This is one of 24 nested loops that carry the flux in a split-core current transformer, at about 0.43 T and 50 Hz. The loop is opened by twisting its closed end, 101 mm straight, through about 20 degrees; it must spring back.

From the window's centre, with x along the loop: the next leaf inside has an outer face of 309.2 x 131.1 mm, with 14.9 mm corners. The next one outside has an inner face of 309.9 x 131.9 mm, with 15.3 mm corners.

The split is in the short side at +x. Neighbouring packs have their splits at y = -3 and y = +8; this one's belongs at y = 0, so that the packs lap. An M4 screw crosses the leaf at y = 3.9, mid-width. Brass bands with 17.2 mm of clear height slide over the ends. We use 2,000 a year.

Between its neighbours the leaf has 0.39 mm, so 0.35 mm strip leaves room for coating and resin. The thin strip also twists easily: 20 degrees over 101 mm gives 0.12% of shear, about 96 MPa.

I choose M270-35A electrical steel, laser-cut flat and bent at four corners, 14.9 mm inside. A die would serve only this one length, and 2,000 a year does not pay for it.

The width is 17 mm, which leaves 0.1 mm above and below in the brass bands. The rear end stops at y = 0 and the front end at -0.2, so the ends cannot butt before the screw holes line up.

The 4.5 mm hole gives the M4 screw 0.25 mm all round. It lies wholly in the rear end, with 1.65 mm of steel to the tip. The tips' corners are rounded to 1.5 mm, as a lead-in for the bands and the other half.

The part in FreeCAD (millimetres):

```python
"""Leaf 10."""

import FreeCAD as App
import Part
from FreeCAD import Vector

INCH = 25.4
WIDTH = 6.5 * INCH
WINDOW_L, WINDOW_W = 11 * INCH, 4 * INCH  # takes 100 mm busbars
CORE_X, CORE_Y, CORE_R = WINDOW_L / 2 + 16, (WIDTH + WINDOW_W) / 4, 16
LEAVES, LEAF_T, LEAF_PITCH, TIP_R = 24, 0.35, 0.37, 1.5  # the pitch leaves room for coat and resin
PACK_W = (15, 17, 17, 15)  # the four packs, from the window outward
STACK = (LEAVES - 1) * LEAF_PITCH + LEAF_T
STEPS, END_PLAY = (-3, 0, 8, 12), 0.2  # y of the packs' rear tips: they lap in steps, which the screw presses together
SCREW_Y, SCREW_HOLE = (STEPS[1] + STEPS[2] - END_PLAY) / 2, 4.5


def leaf_size(n):
    """Leaf n, counted from the window: its inner face off the core's centre line, its width, and the y of its rear and front tips."""
    pack = (n - 1) * len(STEPS) // LEAVES
    return (n - 1) * LEAF_PITCH - STACK / 2, PACK_W[pack], STEPS[pack], STEPS[pack] - END_PLAY


def block(offset, width):
    """The rounded block within an offset of the core's centre line."""
    x, y = CORE_X + offset, CORE_Y + offset
    box = Part.makeBox(2 * x, 2 * y, width, Vector(-x, -y, -width / 2))
    corners = [e for e in box.Edges if abs(e.tangentAt(e.FirstParameter).z) > 0.99]
    return box.makeFillet(CORE_R + offset, corners)


def ring(inner, outer, width):
    """The band between two offsets of the core's centre line."""
    return block(outer, width).cut(block(inner, width))


n = 10

inner, width, rear, front = leaf_size(n)
gap = Part.makeBox(2 * STACK, END_PLAY, 2 * width, Vector(CORE_X - STACK, front, -width))
screw_hole = Part.makeCylinder(
    SCREW_HOLE / 2, 2 * STACK, Vector(CORE_X - STACK, SCREW_Y, 0), Vector(1, 0, 0)
)

leaf = ring(inner, inner + LEAF_T, width).cut(gap)
tips = [e for e in leaf.Edges if e.Length < 2 * LEAF_T]
leaf = leaf.makeFillet(TIP_R, tips)  # lead-in

result = leaf.cut(screw_hole)
Part.show(result)
```
